Water spilled on the 1.5 mm stainless deck of a noodle machine must not run into the 274 x 132 mm opening through which its figure is raised and lowered. The piece wanted edges half of that opening, so each machine takes two alike, 600 a year. On the same centre a removable collar stands on the deck, its inner faces 303 x 137 mm apart, and moving parts come down to 27 mm above the deck over the opening's edge.

The barrier has to be tight at the deck, so it is welded on, and it is 304 like the deck. A closed ring could not come off the press brake. Each half is therefore a laser-cut strip, 1.5 mm thick, bent to a U, and the two are welded together at the middle of the short sides.

The inner faces are flush with the opening, 274 x 132 mm, so nothing narrows the way through. The outer faces measure 277 x 135 mm. That leaves 1 mm to the collar along the long sides and 13 mm at the ends, so the collar can be taken off and put back.

The curb is 15 mm high. A spill on a flat deck runs off its outer edges long before it is that deep, and 12 mm remain below the moving parts.

The model, in build123d:

```python
"""Waist curb. Two halves are welded tight to the deck and to each other, all round the opening, so that a spill runs off the deck's edges."""

import math
from build123d import *

CAB_T = 1.5
WAIST_OPENING, CURB_H = (274, 132), 15


def outline(corners, grow=0.0):
    """A face through corners (x, y) or (x, y, radius), its edges moved outward by grow."""
    points = [Vector(*c[:2]) for c in corners]
    hand = math.copysign(1, sum(a.cross(b).Z for a, b in zip(points, points[1:] + points[:1])))
    ends = []
    for k, corner in enumerate(corners):
        a, b = (points[k] - points[k - 1]).normalized(), (points[(k + 1) % len(points)] - points[k]).normalized()
        turn = math.atan2(a.cross(b).Z, a.dot(b))
        at = points[k] + (a + b).normalized().cross(Vector(0, 0, hand)) * (grow / math.cos(turn / 2))
        radius = corner[2] + grow * hand * math.copysign(1, turn) if len(corner) > 2 else 0
        back = radius * math.tan(abs(turn) / 2)
        ends.append((at - a * back, a, at + b * back))
    edges = []
    for (start, way, end), following in zip(ends, ends[1:] + ends[:1]):
        if (end - start).length > 1e-6:
            edges.append(Edge.make_tangent_arc(start, way, end))
        edges.append(Edge.make_line(end, following[0]))
    face = Face(Wire(edges))
    return face if face.normal_at().Z > 0 else -face


def strip(path, t):
    """The section of a bent sheet that lies to the right of path; a corner's radius is that on the path's side, else the inside radius is t."""
    points = [Vector(*c[:2]) for c in path]
    ways = [(b - a).normalized() for a, b in zip(points, points[1:])]
    near, far = [], []
    for corner, point, a, b in zip(path, points, ways[:1] + ways, ways + ways[-1:]):
        turn = math.atan2(a.cross(b).Z, a.dot(b))
        other = point + (a + b).normalized().cross(Vector(0, 0, t / math.cos(turn / 2)))
        radius = corner[2] if len(corner) > 2 else t if turn > 0 else 2 * t
        near.append((point.X, point.Y, radius) if abs(turn) > 1e-6 else (point.X, point.Y))
        far.append((other.X, other.Y, radius + math.copysign(t, turn)) if abs(turn) > 1e-6 else (other.X, other.Y))
    return outline(near + far[::-1])


x, y = WAIST_OPENING[0] / 2 + CAB_T, WAIST_OPENING[1] / 2 + CAB_T
with BuildPart() as curb:
    with BuildSketch():
        add(strip([(x, 0), (x, -y), (-x, -y), (-x, 0)], CAB_T))
    extrude(amount=CURB_H)

result = curb.part
```
